A dispensing arm rides up and down in front of a column, but its drive comes out at the column's side. This part joins the two.

Take the centre of the arm's bracket as datum, x to the right, z up.
- The bracket, 104 wide and 108 high, bolts to the front with four M8 screws at (±37, ±30).
- The drive's side plate is 12 mm thick and centred at x = 70. Its front edge stands 2 mm before the column's face and has M6 threads at z = −36, 0 and 36.
- Two plastic wiper pads, 34 × 16 × 8 mm, sit at z = ±67. Each has two M3 threads 18 mm apart. They must run 1 mm off the column's face.

Arm and head weigh about 80 N, taken at 254 mm in front. Speed is 100 mm/s, with ink splashes. 40 a year.

The arm's weight makes 80 N × 254 mm = 20 N·m, and it has to travel 70 mm sideways to the side plate. So this plate works in twist. At 10 mm thick and 100 mm high, less two 8 mm holes, it sees about 20,300 / (0.31 × 84 × 10²) = 7.8 MPa, which leaves strength to spare. It is 6061, milled in two set-ups and anodised.

Ten millimetres also gives the four M8 screws a through thread in the plate itself, since nobody can hold a nut in the 2 mm gap behind. Three 6.6 mm holes pass the M6 screws into the side plate's edge.

The pads need more room than that gap. Pad and play take 9 mm, so above and below the plate thins to 3 mm tabs, 36 mm wide, flush with the front. They reach z = ±76 and carry the pads behind them.

The model, in CadQuery:

```python
"""Yoke plate. The bracket's centre lies at x = -15, z = 346; y runs back toward the column, whose face is at y = -45."""

import cadquery as cq

YOKE_X, YOKE_Z, YOKE_Y = (49, 61), (296, 396), (-57, -47)
ARM_X = -15
ARM_Z = 346
BRACKET_W = 104
BRACKET_SCREWS = [(x, z) for x in (-37, 37) for z in (-30, 30)]
TAB_W = 36
TAB_H = 152
TAB_T = 3
TAB_SCREWS = [(x, z) for x in (-9, 9) for z in (-67, 67)]
M8 = (8, 1.25)
CLEARANCE = {3: 3.4, 4: 4.5, 5: 5.5, 6: 6.6, 8: 9, 10: 11}

(y0, y1), (z0, z1) = YOKE_Y, YOKE_Z
left, a, b = ARM_X - BRACKET_W / 2 + 4, ARM_X - TAB_W / 2, ARM_X + TAB_W / 2
low, high = ARM_Z - TAB_H / 2, ARM_Z + TAB_H / 2

plate = (
    cq.Workplane("XZ", origin=(0, y1, 0))
    .polyline([
        (left, z0), (a, z0), (a, low), (b, low), (b, z0), (YOKE_X[1], z0),
        (YOKE_X[1], z1), (b, z1), (b, high), (a, high), (a, z1), (left, z1),
    ])
    .close()
    .extrude(y1 - y0)
)
plate = (
    plate.edges("|Y")
    .edges(cq.selectors.BoxSelector((a - 1, y0, z0 - 1), (b + 1, y1, z1 + 1)))
    .fillet(5.5)
)
plate = plate.edges("|Y and (<Z or >Z)").fillet(6)

# The tabs are thinner than the plate
for bottom, top in ((low, z0), (z1, high)):
    plate = plate.cut(
        cq.Workplane("XY", origin=(left, y0 + TAB_T, bottom))
        .box(YOKE_X[1] - left, y1 - y0 - TAB_T, top - bottom, centered=False)
    )

front = cq.Workplane("XZ", origin=(ARM_X, y0, ARM_Z))
yoke_screws = [(sum(YOKE_X) / 2 - ARM_X, z) for z in (-36, 0, 36)]
plate = (
    plate.copyWorkplane(front).pushPoints(BRACKET_SCREWS).hole(M8[0])
    .copyWorkplane(front).pushPoints(TAB_SCREWS).hole(CLEARANCE[3])
    .copyWorkplane(front).pushPoints(yoke_screws).hole(CLEARANCE[6])
)

result = plate
```
